This part insulates and carries the metal of a two-wire ground terminal on a 35 mm rail. Datum: block centre (x), rail top (y), back face (z).

- Row pitch 5 mm; at most 54 mm long and 35 mm high overall, from the lowest tip below the rail's top to the block's top.
- Current bar: 0.91 mm thick, underside at y 10.4, uprights' outer faces at x ±18.6. On the open side a flag runs out from each upright to x ±21.9, at y 12.4 to 18.2.
- Spring loops, 4.2 mm wide, stand inside the uprights, centred at z 2.8. Their inboard limbs may swing 17.5° and no further.
- Earthing foot: z 2.3 to 4.2, with a 3 mm notch at x 5.4, y 2.2. Its latch, left of the rail, reaches out to x −14.9 and down to y −6.5.
- Rail spring: 3.2 mm wide, z 1.55 to 4.75, under the foot's right arm.
- Wires: 3.5 mm over insulation, stripped 8 to 9 mm, lying outside the uprights.
- Screwdriver, 3.5 × 0.5 mm, reaches each loop's inboard side and releases the block.
- Jumper blade, 5.2 × 0.9 mm, at x 5.4, z 1.4 to 2.3; a marker on top.
- An end plate shuts the row's last block; its pins enter the open side at x ±23.1, y 21.6, and at x 11.4, y 13.1.
- Rail edges at x −12 and 23, flanges 1 mm. Hold the left one against 60 N.
- −35 to +105 °C, V-0; 2,000,000 a year.

With 4.2 mm springs in a 5 mm pitch there is no room for a lid, so I make a tray with a 0.6 mm back wall, open toward the next block. It is moulded in PA6 V-0 and drawn through the open side with 0.5° of draft. One slide from the top forms the wire entries, tool openings and jumper slot.

The entries are 3.8 mm across and narrow to a 2.8 mm throat, 8.85 mm above the pocket's floor. Each tool opening has a sloping outer wall that leads the blade on to the spring. A post inside each loop stops its swing.

A 3.1 mm peg, cored from the back against sinks, presses into the foot's notch. When a blade pushes down, a strut and a heel land on the foot's arms, and a saddle supports the bar.

The catch hangs on a thin arm and reaches 1.3 mm under the left flange. Its 10° face wedges the flange upward. A pry pocket at the lower left draws it clear, and a hollow V post limits that travel.

The part in FreeCAD (millimetres):

```python
"""Housing."""

import FreeCAD as App
import Part
from FreeCAD import Vector
from math import copysign, cos, radians, tan

FLANGE_T = 1
RAIL_LEFT = -12
PITCH, HEIGHT, HALF = 5, 28, 26.5
WALL, ROOT, DRAFT = 0.8, 0.2, 0.5
PLAY, ROOM = 0.1, 0.25  # beside the strip's own thickness, and beside cut or bent edges
BACK = 0.6  # back wall
BASE_Y, BASE_T, EAVES_Y, TOP_X = 7, 1, 20.5, 23
ENTRY_X, ENTRY_D, DISH_D, DISH_DEPTH = 19.6, 3.8, 6, 0.8
FUNNEL_D = 3.7
THROAT_X, THROAT_Y, THROAT_D = 19.85, 21, 2.8  # in line with the spring's window; a full-size wire's insulation stops here, 8.8 above the floor
TOOL_X, TOOL_L, TOOL_W = 11.6, 3.6, 3.7  # for a blade of 3.5 x 0.5 and its shank of 3.5
NOSE_X, NOSE_Y = TOOL_X + TOOL_L, 19.9
GUIDE_X = 14.4  # the opening's outer wall slopes in to here, and leads the blade on to the spring's shoulder
SHELF_Z = 1.3  # the back of the wire pocket
SLIT_X, VOID_X, VOID_STEP_Y, POCKET_X = 23.5, 24.2, 15.7, 22.9
MARKER_X, MARKER_HALF, MARKER_Y, LIP_Y = -5.6, 5.2, 25.3, 26.8
RECESS_LEFT, RECESS_RIGHT, RECESS_Y, FLOOR_Y, WEB_Y = 1.5, 9.8, 18.3, 16.3, 24
RECESS_X, RECESS_HALF = (RECESS_LEFT + RECESS_RIGHT) / 2, (RECESS_RIGHT - RECESS_LEFT) / 2
BAY_LEFT, BAY_RIGHT, BAY_Y, STUB_X, STUB_Y = -10.6, -0.3, 24.4, 0.5, 12.4
LEDGE_Y, LEDGE_X, LEDGE_END, HOLDER_X = 9.5, 19.4, -8, 13.4
PIN_X, PIN_Y, PIN_SLOT = 23.1, 21.6, (2.2, 1.7)
PIN_HOLE_AT, PIN_HOLE_D = (11.4, 13.1), 1.5
HOLE_DEPTH = 3.5
EJECTORS, EJECTOR_DEPTH = [(-22, 24.7, 2), (22, 24.7, 2), (-11.8, 24.9, 1.2)], 0.1
POST_X, POST_Y, POST_D = 16.05, 13.3, 2
PEG_X, PEG_Y, PEG_D = 5.4, 2.2, 3
PEG_GRIP, PEG_LEAD = 0.1, 0.3  # the hollow peg is pressed into the foot's notch; in the row, the next block shuts the metal in
CORINGS, CORING_D = [*((s * x, 24.4) for x in (16.3, PIN_X) for s in (-1, 1)), (PEG_X, PEG_Y)], 1.6  # from the back, against sinks
LEG_X, LEG_T, FRAME_Y, STRIP_T, HEEL_X, HEEL_Y = -23.2, 0.7, -3.9, 0.6, 24.7, 5
RIM_Y, RIM_T, PAD_Z = 0.25, 0.9, 3.8  # behind the foot: the rim clears the widest rail, and lands on it under a blade's push
CATCH_REACH, CATCH_ANGLE, CATCH_GRIP = 1.3, 10, 0.05  # its sloping face wedges the flange up against the foot's arm
ARM_X, ARM_T, SLIT_END = -12.1, 1.1, -12.3  # the catch's arm at its root, and where the strip joins the catch
BAR_T, BAR_R, BAR_Y = 0.91, 0.73, 10.4
BAR_TOP = BAR_Y + BAR_T
BAR_WIDE_X, UPRIGHT_X = 15.5, 17.7  # the end of the full width, and the upright's inner face
CONTACT_X = UPRIGHT_X + BAR_T  # the face on which the wire lies
SHOULDER_Y = 18.2
JUMPER_L = 5.2
FLAG_X = 21.9
FLAG_Y = 12.4
FLAG_DROP = 1
SPRING_W = 4.2
SPRING_Y, SPRING_Z = 18.7, (BACK + PITCH) / 2  # top of the spring's limb that rests on the upright, and middle of the spring's width
FOOT_T, FOOT_Z = 1.9, 2.3
FOOT_TOP = FOOT_Z + FOOT_T
LATCH_X = -14.9
TIP_Y = -6.5
LEAF_W = 3.2
LEAF_Z = PITCH - ROOM - LEAF_W / 2


def mirrored(corners):
    """The corners on the other side of the Y axis, in the order that carries the outline on."""
    return [(-x, *rest) for x, *rest in reversed(corners)]


def both_sides(corners, middle):
    """A right half and its mirror image, about x = middle."""
    return [(x + middle, *rest) for x, *rest in mirrored(corners) + corners]


MARKER_GROOVE = [(0.25, 27.5, 0.3), (0.9, 26.6, 0.4), (0.65, MARKER_Y, ROOT), (3.25, MARKER_Y, ROOT), (2.9, LIP_Y, 0.2), (3.7, LIP_Y, 0.2),
                 (4, 26.2, 0.4), (MARKER_HALF, 26.2, 0.6), (MARKER_HALF, HEIGHT, 0.3)]
RECESS = [(RECESS_HALF, RECESS_Y, ROOT), (RECESS_HALF, LIP_Y, 0.2), (4.6, LIP_Y, 0.2), (5.1, 26.4, 0.2), (5.1, HEIGHT, 0.3)]
SHOULDER = [(TOP_X, HEIGHT, 0.5), (HALF, EAVES_Y, 1)]
OUTSIDE = [(-9.4, BASE_Y, 0.5), (-HALF, BASE_Y, 1), *mirrored(SHOULDER), *both_sides(MARKER_GROOVE, MARKER_X), *both_sides(RECESS, RECESS_X),
           *SHOULDER, (HALF, BASE_Y + BASE_T, 1), (HEEL_X + 1, HEEL_Y + 0.6)]
SIDE_VOID = [(HALF - WALL, EAVES_Y, 0.7), (VOID_X, EAVES_Y, 0.7), (VOID_X, VOID_STEP_Y, 0.3), (POCKET_X, VOID_STEP_Y, ROOT), (POCKET_X, BAR_TOP + PLAY)]
BAYS = [(RECESS_RIGHT, BAR_TOP + PLAY), (RECESS_RIGHT, FLOOR_Y, ROOT), (RECESS_LEFT, FLOOR_Y, ROOT), (RECESS_LEFT, STUB_Y), (STUB_X, STUB_Y),
        (STUB_X, FLOOR_Y, ROOT), (BAY_RIGHT, FLOOR_Y), (BAY_RIGHT, BAY_Y, ROOT), (BAY_LEFT, BAY_Y, ROOT), (BAY_LEFT, BAR_TOP + PLAY)]
LEDGE = [(-BAR_WIDE_X, BAR_TOP + PLAY), (-BAR_WIDE_X, BAR_Y - PLAY), (LEDGE_END, BAR_Y - PLAY), (LEDGE_END, LEDGE_Y), (-LEDGE_X, LEDGE_Y),
         (-LEDGE_X, BAR_TOP + PLAY)]
SLOPE_TOP = (-9.1, BASE_Y + BASE_T)
RIBS = [*OUTSIDE, (HEEL_X + 1, HEEL_Y, 0.4), (HEEL_X, HEEL_Y, 0.4), (HEEL_X, 6.4), (HALF - WALL, 8.4, 1), *SIDE_VOID,
        (20.3, BAR_TOP + PLAY), (20.3, LEDGE_Y), (LEDGE_X, LEDGE_Y), (LEDGE_X, BAR_TOP + PLAY), *BAYS, *LEDGE, *mirrored(SIDE_VOID),
        (WALL - HALF, BASE_Y + BASE_T, 0.6), (*SLOPE_TOP, 1), (-5.7, 5.2, 0.4), (-7.2, 4.7, 0.6)]
BACK_WALL = [*OUTSIDE, (HEEL_X + 1, RIM_Y), (-1.8, RIM_Y)]
BAR_PAD = [(RECESS_RIGHT, LEDGE_Y), (HOLDER_X, LEDGE_Y), (HOLDER_X, BAR_Y - PLAY), (RECESS_RIGHT, BAR_Y - PLAY)]
CHAMBER = [(HOLDER_X, BAR_Y - PLAY), (HOLDER_X, 12.7, 1), (TOOL_X, FLOOR_Y, 3), (TOOL_X, EAVES_Y, 0.3), (NOSE_X, 23.5), (NOSE_X, NOSE_Y, 0.2),
           (NOSE_X + 0.7, NOSE_Y, 0.2), (16.5, 22.3), (18.6, 20.8), (19, 19.6), (SLIT_X, 18.4, ROOT), (SLIT_X, 16.4, ROOT), (FLAG_X + ROOM, 16.7),
           (FLAG_X + ROOM, FLAG_Y - ROOM, 0.8), (CONTACT_X + ROOM, FLAG_Y - ROOM), (CONTACT_X + ROOM, BAR_Y - PLAY)]
GUIDE = [(GUIDE_X + 0.05, NOSE_Y + PLAY, 0.2), (NOSE_X + 0.3, NOSE_Y + PLAY), (NOSE_X + 0.3, 24), (GUIDE_X + 0.5, 24)]
SHELF = [(CONTACT_X + ROOM, FLAG_Y - WALL), (FLAG_X + 2 * ROOM, FLAG_Y - WALL), (FLAG_X + 2 * ROOM, 16.5), (FLAG_X, SHOULDER_Y - FLAG_DROP),
         (CONTACT_X + BAR_R, SHOULDER_Y), (CONTACT_X + PLAY, SHOULDER_Y)]  # level with the flag, it guides the clamping leg, and backs the upright
POST = [(15.3, POST_Y), (15.3, 15.7, 2), (14.3, 17.9, 0.88), (16.4, 18.5, 1.07), (16.8, 16.6, 1.5), (16.7, POST_Y)]  # a kinked bar with a round head
JUMPER_SLOT = [(2.9, 1.3), (2.9, 2.6), (1.8, 2.6), (1.8, 4.2)]  # as (x, z)
RIM = [SLOPE_TOP, OUTSIDE[0][:2], BACK_WALL[-1], (26.2, RIM_Y, 0.3), (26.2, 3.2, 0.3), (HEEL_X + 1, 3.2), OUTSIDE[-1], (HEEL_X, HEEL_Y + 0.6),
       (HEEL_X, RIM_Y + RIM_T), (-1.1, RIM_Y + RIM_T)]
STRUT = [(-9.6, LEDGE_Y + 0.3), (LEDGE_END, LEDGE_Y + 0.3), (-5.9, 5.2), (-5.9, 3.85), (-7.4, 3.8), (-7.4, 5.4), (-9.6, 7.5)]
HEEL = [(HEEL_X - 0.6, HEEL_Y + 1), (HEEL_X + 0.9, HEEL_Y + 1), (HEEL_X + 0.9, 3.95), (HEEL_X - 0.6, 4.35)]
SADDLE = [(2.2, 1), (JUMPER_L / 2 + 1, 4.5), (JUMPER_L / 2 + 1, BAR_Y - PLAY), (JUMPER_L / 2 + 0.2, BAR_Y - PLAY), (JUMPER_L / 2 + 0.2, 4.8), (1.6, PEG_Y + 1)]
STRIP_TOP, LEG_OUT, CATCH_X = FRAME_Y + STRIP_T, LEG_X - LEG_T, RAIL_LEFT - 0.15
RELEASE_FRAME = [(LEG_X + 1, BASE_Y), (LEG_X, BASE_Y, 0.6), (LEG_X, STRIP_TOP, 0.6), (LATCH_X - ROOM, STRIP_TOP),
                 (LATCH_X - ROOM, FRAME_Y, 0.4), (-26.3, FRAME_Y, 1.2), (-26.4, -0.3, 0.3), (-25.7, -0.2, 0.3), (-24.9, -1.5, 0.3),
                 (-25.4, -3, 0.5), (LEG_OUT, -3, 0.5), (LEG_OUT, BASE_Y, 0.6), (LEG_OUT - 1, BASE_Y), (LEG_X, BASE_Y + BASE_T / 2)]
CATCH_STOP = [(-17.627, BASE_Y + BASE_T / 2), (-16, 1.1, 0.4), (-15.1, 1.1, 0.4), (-14.232, BASE_Y + BASE_T / 2)]  # rooted in the base
STOP_HOLLOW = [(-16.8, BASE_Y, 0.2), (-15.5, 2.2, 0.15), (-15, BASE_Y, 0.2)]
ARM_ROOT = [(ARM_X + ARM_T, BASE_Y, 0.6), (ARM_X + ARM_T + 1, BASE_Y), (ARM_X, BASE_Y + BASE_T / 2), (ARM_X - 1, BASE_Y), (ARM_X, BASE_Y, 0.6)]
CATCH_FACE = [(RAIL_LEFT + x, CATCH_GRIP - FLANGE_T - x * tan(radians(CATCH_ANGLE)), r) for x, r in ((CATCH_REACH, 0.15), (CATCH_X - RAIL_LEFT, 0.3))]
CATCH = [*ARM_ROOT, (-12.7, 2, 2), (-15.3, -0.8, 1.2), (-14.8, -2.4, 0.5), (SLIT_END, -2.4, 0.4), (SLIT_END, STRIP_TOP, 0.4), (LATCH_X - 1, STRIP_TOP),
         (LATCH_X - 1, FRAME_Y), (-12.9, FRAME_Y, 0.4), (-14.1, -6, 0.25), (-13.7, TIP_Y, 0.25), (-10.9, -4.2, 4), *CATCH_FACE, (CATCH_X, 0.2, 2), (-11.6, 1.4, 3)]
ARM_SHOULDER = (-13.5, 3.9)  # above this corner the arm is deeper, and passes over the foot


def outline(corners, z, inset=0):
    """A closed wire at height z, with its corners rounded, and moved inwards by the inset."""
    points = [Vector(c[0], c[1], z) for c in corners]
    following = points[1:] + points[:1]
    sense = copysign(1, sum(a.x * b.y - a.y * b.x for a, b in zip(points, following)))
    edges = []
    first = last = None
    for i, (corner, point, after) in enumerate(zip(corners, points, following)):
        u, v = (point - points[i - 1]).normalize(), (after - point).normalize()
        inwards = Vector(-u.y - v.y, u.x + v.x, 0) * sense
        tip = point + inwards * (inset / (1 + u.dot(v)))
        radius, half_turn = 0, u.getAngle(v) / 2
        if len(corner) == 3:
            radius = corner[2] - inset * copysign(1, sense * (u.x * v.y - u.y * v.x))
        start, end = tip - u * (radius * tan(half_turn)), tip + v * (radius * tan(half_turn))
        if i:
            edges.append(Part.makeLine(last, start))
        else:
            first = start
        if radius:
            middle = tip + (v - u).normalize() * (radius / cos(half_turn) - radius)
            edges.append(Part.Arc(start, middle, end).toShape())
        last = end
    edges.append(Part.makeLine(last, first))
    return Part.Wire(edges)


def drafted(corners, depth, z=0, angle=DRAFT):
    """A prism from height z, which narrows by the draft along its depth."""
    inset = abs(depth) * tan(radians(angle))
    return Part.makeLoft([outline(corners, z), outline(corners, z + depth, inset)], True, True)


def drafted_round(x, y, d, depth, z=0):
    """A round pin from height z, which narrows by the draft along its depth."""
    length = abs(depth)
    return Part.makeCone(d / 2, d / 2 - length * tan(radians(DRAFT)), length, Vector(x, y, z), Vector(0, 0, depth))


def drafted_slot(x, y, length, width, depth, z):
    """A slot with round ends, down from height z, which narrows by the draft."""
    half = (length - width) / 2
    wires = []
    for level, r in ((z, width / 2), (z - depth, width / 2 - depth * tan(radians(DRAFT)))):
        a, b = Vector(x - half, y - r, level), Vector(x + half, y - r, level)
        c, d = Vector(x + half, y + r, level), Vector(x - half, y + r, level)
        wires.append(Part.Wire([
            Part.makeLine(a, b),
            Part.Arc(b, Vector(x + half + r, y, level), c).toShape(),
            Part.makeLine(c, d),
            Part.Arc(d, Vector(x - half - r, y, level), a).toShape(),
        ]))
    return Part.makeLoft(wires, True, True)


def top_openings():
    """Wire entries, tool openings and jumper slot."""
    up = Vector(0, 1, 0)
    dish_y = HEIGHT - DISH_DEPTH
    entry = Part.makeCone(FUNNEL_D / 2, ENTRY_D / 2, dish_y - SPRING_Y, Vector(ENTRY_X, SPRING_Y, PITCH / 2), up)
    entry = entry.fuse(Part.makeCone(ENTRY_D / 2, DISH_D / 2, DISH_DEPTH, Vector(ENTRY_X, dish_y, PITCH / 2), up))
    funnel = Part.makeCylinder(THROAT_D / 2, THROAT_Y - NOSE_Y + 1, Vector(THROAT_X, NOSE_Y - 1, SPRING_Z), up)
    funnel = funnel.fuse(Part.makeCone(THROAT_D / 2, PITCH, HEIGHT + 1 - THROAT_Y, Vector(THROAT_X, THROAT_Y, SPRING_Z), up))

    tool_ends = []
    for y, right, inset in ((HEIGHT, NOSE_X, 0), (NOSE_Y, GUIDE_X, (HEIGHT - NOSE_Y) * tan(radians(DRAFT)))):
        left, back, front = TOOL_X + inset, BACK + inset, BACK + TOOL_W - inset
        tool_ends.append(Part.makePolygon([
            Vector(left, y, back), Vector(right, y, back), Vector(right, y, front), Vector(left, y, front), Vector(left, y, back),
        ]))
    tool = Part.makeLoft(tool_ends, True, True)

    slot = [Vector(x, RECESS_Y, z) for x, z in both_sides(JUMPER_SLOT, RECESS_X)]
    jumper = Part.Face(Part.makePolygon(slot + slot[:1])).extrude(Vector(0, FLOOR_Y - RECESS_Y, 0))

    openings = entry.common(funnel).fuse(tool)
    return openings.fuse(openings.mirror(Vector(0, 0, 0), Vector(1, 0, 0))).fuse(jumper)


housing = drafted(RIBS, PITCH)
for corners in (CHAMBER, mirrored(CHAMBER)):
    housing = housing.cut(drafted(corners, PITCH, angle=-DRAFT))
for corners in (RELEASE_FRAME, CATCH_STOP, BAR_PAD):
    housing = housing.fuse(drafted(corners, PITCH))
housing = housing.fuse(drafted(BACK_WALL, BACK))

# the back of the jumper recess
web = Part.makeBox(2 * RECESS_HALF + WALL, WEB_Y - FLOOR_Y, BACK, Vector(RECESS_LEFT - WALL / 2, FLOOR_Y, 0))
housing = housing.fuse(web)

# they end the clamp springs' travel
post_z = SPRING_Z + SPRING_W / 2
post = drafted(POST, post_z).fuse(drafted_round(POST_X, POST_Y, POST_D, post_z))
housing = housing.fuse(post).fuse(post.mirror(Vector(0, 0, 0), Vector(1, 0, 0)))

for corners, depth in ((RIM, LEAF_Z - LEAF_W / 2 - ROOM), (CATCH, FOOT_Z - ROOM), (both_sides(SADDLE, PEG_X), FOOT_Z), (STRUT, PAD_Z), (HEEL, PAD_Z)):
    housing = housing.fuse(drafted(corners, depth))
for corners, depth in ((GUIDE, BACK + TOOL_W), (SHELF, SHELF_Z)):
    housing = housing.fuse(drafted(corners, depth)).fuse(drafted(mirrored(corners), depth))

arm_x, arm_y = ARM_SHOULDER
arm_end = [(arm_x, arm_y), (arm_x + PITCH, arm_y), (arm_x + PITCH, arm_y + PITCH), (arm_x, arm_y + PITCH)]
housing = housing.fuse(drafted(CATCH, PAD_Z).common(drafted(arm_end, PAD_Z)))

peg = Part.makeCylinder((PEG_D + PEG_GRIP) / 2, FOOT_TOP, Vector(PEG_X, PEG_Y, 0))
peg = peg.makeChamfer(PEG_LEAD, [edge for edge in peg.Edges if edge.BoundBox.ZMin > FOOT_TOP / 2])
housing = housing.fuse(peg).cut(top_openings())

# for the end plate's pins, and the hollow of the V post
for x in (-PIN_X, PIN_X):
    housing = housing.cut(drafted_slot(x, PIN_Y, *PIN_SLOT, HOLE_DEPTH, PITCH))
housing = housing.cut(drafted_round(*PIN_HOLE_AT, PIN_HOLE_D, -HOLE_DEPTH, PITCH))
housing = housing.cut(drafted(STOP_HOLLOW, -HOLE_DEPTH, PITCH))
for x, y in CORINGS:
    housing = housing.cut(drafted_round(x, y, CORING_D, HOLE_DEPTH))

for x, y, d in EJECTORS:
    housing = housing.cut(Part.makeCylinder(d / 2, EJECTOR_DEPTH, Vector(x, y, PITCH - EJECTOR_DEPTH)))

result = housing.removeSplitter()
Part.show(result)
```
